Two pot magnets hold a 48,000 rpm pump rotor along its axis by pulling on this part. Heights count down from the underside of the lower backup bearing (12 mm bore). The shaft has an 11.7 mm shoulder at 0.15 mm, a 7.99 mm seat down to 13.9 mm, and an M8 x 1 thread with a nut from 16.9 mm. The magnets' faces lie at 12.5 and 17.3 mm; keep 0.4 mm free at each. Their poles span 18 to 25 mm and 39 to 56 mm diameter, round an 18 mm hole. A 45 mm bore surrounds the space between them.

Lift-off pulses pull with at most 700 N. Without power the rotor may rise until this part lands on the bearing's inner ring with 160 N. The rotor's lower balancing weights go in here, and the part is removed and refitted after balancing. Dry nitrogen; 600 a year.

It must carry magnetic flux and survive landings, so it is 420 stainless, which is magnetic and hardens: turned, induction-hardened, ground and balanced.

The disc is 44 mm across. It overlaps the outer pole by 2.5 mm, or 326 mm², more than the inner pole's 236 mm². At 4 mm thick it offers the flux π x 25 x 4 = 314 mm² at the inner pole's edge.

Spinning stresses the bore with 0.825 x 7,750 x 110.6² = 78 MPa. If all 700 N pulled at the outer pole, the disc's root would see 6 x 700 x 13.3 / (π x 15 x 4²) = 74 MPa. Unhardened 420 yields at about 345.

A 15 mm boss reaches up through the magnet to the shaft's shoulder; its face stands out beyond the shoulder and lands on the bearing. The 8 mm bore has 0.01 mm play, so the disc comes off and returns nearly true, if it is marked against the shaft and goes back at the same angle. Six M3 holes for balancing screws lie between the poles and cost no pole area.

CAD program (build123d, mm):

```python
"""Thrust disc. z = 0 is its lower face, 16.9 mm below the underside of the backup bearing; z points up."""

from math import cos, radians, sin
from build123d import *

M3 = (3, 0.5)
NUT_THREAD = (8, 1)
EDGE = 0.5
FOOT_H = 14
BASE_H = 54
COVER_H = 5
SPIGOT_H = 4
BASE_Z = FOOT_H + COVER_H
MIDDLE_Z = BASE_Z + BASE_H
DECK_Z = MIDDLE_Z + SPIGOT_H
BEARING = (6, 12, 6)
LANDING = 0.15
AXIAL_GAP = 0.4  # it also takes in the end play of the lower backup bearing and of its seat
POT_H = 12.5
POT_GROOVE = (12.5, 19.5)
THRUST_R = 22
THRUST_H = 4
SHAFT_R = 7.5
BEARING_Z = DECK_Z - BEARING[2]
THRUST_Z = BEARING_Z - POT_H - AXIAL_GAP - THRUST_H


def around(r, angles):
    return [Pos(r * sin(radians(a)), -r * cos(radians(a))) for a in angles]


UPPER_BALANCE, LOWER_BALANCE = (around(r, range(30, 360, 60)) for r in (12, sum(POT_GROOVE) / 2))


def turned(*points):
    """Revolves a section of (r, z) points about z; a third number chamfers that corner."""
    with BuildSketch(Plane.XZ) as section:
        Polygon(*[p[:2] for p in points], align=None)
        for r, z, size in [p for p in points if len(p) == 3]:
            chamfer(section.vertices().sort_by_distance((r, z))[0], size)
    revolve(section.sketch, Axis.Z)


top, bore = BEARING_Z - LANDING - THRUST_Z, NUT_THREAD[0] / 2
with BuildPart() as disc:
    turned((bore, 0, 0.3), (THRUST_R, 0, 0.3), (THRUST_R, THRUST_H, 0.3), (SHAFT_R, THRUST_H, EDGE), (SHAFT_R, top, 0.3), (bore, top, EDGE))
    with Locations(LOWER_BALANCE):
        Hole(M3[0] / 2)

result = disc.part
```
